Between a reducer's output and the inner ring of a robot forearm's bearing, this piece carries the clamping force. Count from the output's end face: the output is 75.96 mm in diameter, has a 36 mm bore, twelve M4 threads on a 57 mm circle and a 4 mm dowel hole on it, midway between two threads, and the reducer's fixed nose ends 3 mm behind. Up to 10 mm in front of the face is free for this piece and a shim, 80.2 × 90 and about 0.5 thick, on which the bearing ring rests. The twelve screws pass through to an output ring and pull 5 kN each. Tilt reaches 620 N m. A fixed 93 mm bore surrounds the piece. 300 a year are wanted.

The screws pull 12 × 5 = 60 kN, and all of it arrives at the shim, outside the output's edge. The disc overhangs there by 42.6 − 38 = 4.6 mm and wants to dish, which would upset the bearing's position. So I use most of the free length: a web of 8.5 mm, which makes 9 with the shim. Bending at the edge is then about 90 MPa, well within C45. Half the web would dish eight times as far.

The clamp presses with 224 N per mm round the shim. Tilt could lift at most 620 / (π × 0.0426²), or 109 N per mm, so the joint stays closed.

A skirt 2.5 mm deep centres the disc on the output and clears the fixed nose by 0.5 mm. The outside is 91 mm, 1 mm a side inside the fixed bore. It is turned, drilled, reamed for the dowel and blackened.

The part in FreeCAD (millimetres):

```python
"""J4 thrust disc. z counts from the seat of the reducer's flange; the output's end face lies at z = 21, and the shim's side looks along +z."""

import math
import FreeCAD as App
import Part
from FreeCAD import Vector


def polar(radius, angle):
    return radius * math.cos(math.radians(angle)), radius * math.sin(math.radians(angle))


CLEAR = {3: 3.4, 4: 4.5, 5: 5.5, 6: 6.6, 8: 9, 10: 11, 16: 18}
LEAD = 0.5  # lead-in on bores and spigots


class J4_UNIT:
    """Heights count from the seat of the flange toward the output."""
    nose_height = 18
    output = 76
    output_height = 21
    output_pcd = 57
    output_screws = 12
    output_m = 4
    bore = 36
    output_pin = 4


J4_SHOULDERS = (91, 111)
J4_DISC = 9
J4_SHIM = (80.2, 90, 0.5)  # under the bearing's inner ring; its thickness is chosen at assembly
DISC_FRONT = J4_UNIT.output_height + J4_DISC - J4_SHIM[2]
DISC_WEB = DISC_FRONT - J4_UNIT.output_height


def revolved(profile):
    """A solid of revolution about z, from corners (r, z)."""
    points = [Vector(r, 0, z) for r, z in profile]
    face = Part.Face(Part.makePolygon(points + points[:1]))
    return face.revolve(Vector(0, 0, 0), Vector(0, 0, 1), 360)


def drill(d, angle):
    """A through hole in the web, on the output's pitch circle."""
    x, y = polar(J4_UNIT.output_pcd / 2, angle)
    return Part.makeCylinder(d / 2, DISC_WEB + 2, Vector(x, y, J4_UNIT.output_height - 1))


low = J4_UNIT.nose_height + 0.5
step = J4_UNIT.output_height
outside = J4_SHOULDERS[0] / 2
recess = J4_UNIT.output / 2
bore = J4_UNIT.bore / 2

thrust = revolved([
    (outside - LEAD, low),
    (outside, low + LEAD),
    (outside, DISC_FRONT - LEAD),
    (outside - LEAD, DISC_FRONT),
    (bore + LEAD, DISC_FRONT),
    (bore, DISC_FRONT - LEAD),
    (bore, step + LEAD),
    (bore + LEAD, step),
    (recess, step),
    (recess, low + LEAD),
    (recess + LEAD, low),
])

DISC_HOLES = [drill(CLEAR[J4_UNIT.output_m], 15 + 360 * k / J4_UNIT.output_screws)
              for k in range(J4_UNIT.output_screws)]
DISC_DOWEL = drill(J4_UNIT.output_pin, 15 - 180 / J4_UNIT.output_screws)

result = thrust.cut(DISC_HOLES + [DISC_DOWEL])
Part.show(result)
```
